On a rover's mast a spinning laser scanner stands inside four posts, and this part lies on top of them and carries the camera's pan servo. The posts are 8 mm square, stand on a 95 mm square and have M3 threads in their ends; the scanner's top turns 5 mm below those ends. Measured from the scanner's axis, which is also the pan axis, the servo's case is 36 mm wide and reaches from 12 mm ahead to 39 behind. Its underside has a round boss on the axis, 6 mm across and 2.7 high, and M2 threads 8 mm to either side, 19 and 33 behind. The camera head weighs about 0.3 kg, and the servo stalls at 2.6 N·m. One a year.

A flat plate does this job, and its thickness follows from the servo's boss: 3 mm swallows the 2.7 mm, so nothing but screw heads hangs down towards the scanner. Those heads are 2 mm high, which leaves 3 mm.

The plate is laser-cut from 6061, 105 mm square over its corners. Each side is scooped in to about 41.5 mm from the axis. That saves weight at the top of the mast, yet still covers the case, which ends at 39 mm. The corners keep their full width round the post screws.

A 6.3 mm hole in the middle takes the boss and centres the servo; four 2.4 mm holes match its threads. At stall, the 2.6 N·m reaches the posts through four screws 67 mm from the axis, about 10 N each, so the plate also braces the posts' tops without strain.

The part in build123d (millimetres):

```python
"""Cage roof."""

import math
from collections import namedtuple
from build123d import *

PLATE = 3
CLEAR = {2: 2.4, 2.5: 2.9, 3: 3.4, 4: 4.5}
Servo = namedtuple("Servo", "name wide long thick nose horn circle thread rows across boss grams stall rpm amps back")
SMALL = Servo("Small servo", 36, 51, 33, 12, 22, 16, 2, (19, 33), 8, 2.7, 75, 2.5, 55, 1.4, True)
BOSS_D = 6
CAGE = 105
CAGE_PITCH = 95
CUT = Mode.SUBTRACT
X, Y, Z = Vector(1, 0, 0), Vector(0, 1, 0), Vector(0, 0, 1)
SIDES = (-1, 1)


def sin(degrees):
    return math.sin(math.radians(degrees))


def cos(degrees):
    return math.cos(math.radians(degrees))


def square(pitch):
    return [(a * pitch / 2, b * pitch / 2) for a in SIDES for b in SIDES]


def outline(*corners):
    """A face inside corners (x, y) or (x, y, radius)."""
    points, runs = [Vector(c[0], c[1]) for c in corners], []
    for k, (corner, p) in enumerate(zip(corners, points)):
        a, b = (points[k - 1] - p).normalized(), (points[(k + 1) % len(points)] - p).normalized()
        r, half = corner[2] if len(corner) > 2 else 0, a.get_angle(b) / 2
        reach = r * cos(half) / sin(half)
        runs.append((p + a * reach, p + (a + b).normalized() * (r / sin(half) - r), p + b * reach) if r else (p, p, p))
    edges = []
    for before, run in zip(runs[-1:] + runs, runs):
        if (run[0] - before[2]).length > 1e-6:
            edges.append(Edge.make_line(before[2], run[0]))
        if (run[0] - run[2]).length > 1e-6:
            edges.append(Edge.make_three_point_arc(*run))
    face = Face(Wire(edges))
    return face if face.normal_at().Z > 0 else -face


def prism(faces, axis, a, b, mode=Mode.ADD):
    """Extrudes faces from a to b along "x" (drawn in y, z), "y" (in x, z) or "z" (in x, y)."""
    plane, way = {"x": (Plane.YZ.offset(a), X), "y": (Plane.XZ.offset(-a), Y), "z": (Plane.XY.offset(a), Z)}[axis]
    faces = faces if isinstance(faces, list) else faces.faces()
    extrude([plane * f for f in faces], b - a, dir=way, mode=mode)


def rounds(d, points, axis, a, b, mode=Mode.ADD):
    prism([Pos(*p) * Face(Wire.make_circle(d / 2)) for p in points], axis, a, b, mode)


def holes(d, points, axis, a, b):
    rounds(d, points, axis, a, b, CUT)


def case_holes(servo, rows=None):
    return [(s * servo.across, -row) for s in SIDES for row in rows or servo.rows]


h = CAGE / 2
arm = [(h, h - 9, 4), (h, h, 4), (h - 9, h, 4), (0, h - 14, 60)]
with BuildPart() as plate:
    prism(outline(*[(x * cos(a) - y * sin(a), x * sin(a) + y * cos(a), r) for a in range(0, 360, 90) for x, y, r in arm]), "z", 0, PLATE)
    holes(CLEAR[3], square(CAGE_PITCH), "z", 0, PLATE)
    holes(CLEAR[2], [(x, -y) for x, y in case_holes(SMALL)], "z", 0, PLATE)
    holes(BOSS_D + 0.3, [(0, 0)], "z", 0, PLATE)

result = plate.part
```
